We want a spot lamp on top of the robot's camera housing, so that it lights whatever the camera looks at. Please design its enclosure.

The lamp is a 10 W unit with a 64 mm round bezel and a body 46 mm in diameter that reaches 36 mm back. Two M3 screws hold it through the bezel, opposite each other on a 27.5 mm radius.

The housing's roof is flat 2 mm aluminium sheet and can be drilled. It overhangs the housing's front wall, whose outer face stands 56 mm behind your front face; ahead of that wall the roof is reached from below, and behind it from inside. The lamp's 3 mm lead comes up through the roof 72.5 mm behind your front face, in a bush for a 6.6 mm hole that stands 4 mm up into your box. Rain must not get to the lamp's back or into the housing. Branches and door frames will hit it. We build 25 a year.

A folded box would need welded corners and inserts for the screws. For 25 a year, a block sawn from 6061 bar and bored on the mill is simpler, has no seams and takes knocks.

It is 64 mm high, like the bezel, 66 mm wide and 78 mm long. A 47 mm bore, 58 mm deep, takes the lamp's body and leaves 22 mm behind it for the wires. A 24 mm bore carries on to within 2 mm of the rear face. There a 6.6 mm hole comes up from below, 72.5 mm from the front, so the lead never sees the outside.

The bore leaves 8.5 mm of metal above and below. Two M3 threads in the front hold the lamp. Four M4 threads in the underside, 8 mm deep and 25 mm off the middle, pass beside the bore, and their screws come from under the roof's overhang, ahead of the housing's front wall.

Left bare, the joints under the lamp's bezel and under the block would let rain creep to the lamp's back and down the lead's hole into the housing; that hole's edge is only 2.2 mm from the rear face. So both joints are bedded in neutral-cure silicone, which doesn't corrode the aluminium or the wires, when the lamp is fitted. It covers the whole underside of the block, clear of the lead's hole itself, and runs all round the bore in front. There it also fills the 2.5 mm between the bore and the lamp's two screws, as water can come in past their heads. Whoever changes the lamp cuts the old silicone away and beds the new one afresh.

The model, in CadQuery:

```python
"""Lamp box."""

import math
import cadquery as cq

PITCH = {3: 0.5, 4: 0.7, 5: 0.8, 6: 1, 8: 1.25, 10: 1.5, 12: 1.75, 16: 2}  # ISO coarse threads
CLEAR = {3: 3.4, 4: 4.5, 5: 5.5, 6: 6.6, 8: 9, 10: 11}  # ISO 273 medium clearance holes


def polar(radius, angle, centre=(0, 0)):
    return centre[0] + radius * math.cos(math.radians(angle)), centre[1] + radius * math.sin(math.radians(angle))


def grid(firsts, seconds):
    return [(a, b) for a in firsts for b in seconds]


def both(half, centre=0):
    return centre - half, centre + half


LAMP_BODY = 46
LAMP_SCREWS = [polar(27.5, a) for a in (45, 225)]
LAMP_BOX = (78, 66, 64)
LAMP_BOX_SCREWS = grid((16, 44), both(25))


def moved(points, by):
    return [(a + by[0], b + by[1]) for a, b in points]


def hole(body, face, points, d, depth):
    """Holes from points on a face, along the normal of its workplane."""
    return body.cut(face.pushPoints(points).circle(d / 2).extrude(depth))


def blind_thread(body, face, points, d, depth):
    """Tapped to depth, and drilled three pitches further."""
    body = hole(body, face, points, d, depth)
    return hole(body, face, points, round(d - PITCH[d], 1), depth + 3 * PITCH[d])


LAMP_WIRE_X = 72.5

# The underside and the lamp's bezel are bedded in sealant, which isn't drawn
long, wide, high = LAMP_BOX
front = cq.Workplane("YZ")
underside = cq.Workplane("XY")

part = cq.Workplane("XY").box(long, wide, high, centered=(False, True, False))
part = hole(part, front, [(0, high / 2)], LAMP_BODY + 1, long - 20)
part = hole(part, front.workplane(offset=long - 20), [(0, high / 2)], 24, 18)
part = blind_thread(part, front, moved(LAMP_SCREWS, (0, high / 2)), 3, 8)
part = blind_thread(part, underside, LAMP_BOX_SCREWS, 4, 8)
part = hole(part, underside, [(LAMP_WIRE_X, 0)], CLEAR[6], high / 2)

result = part
```
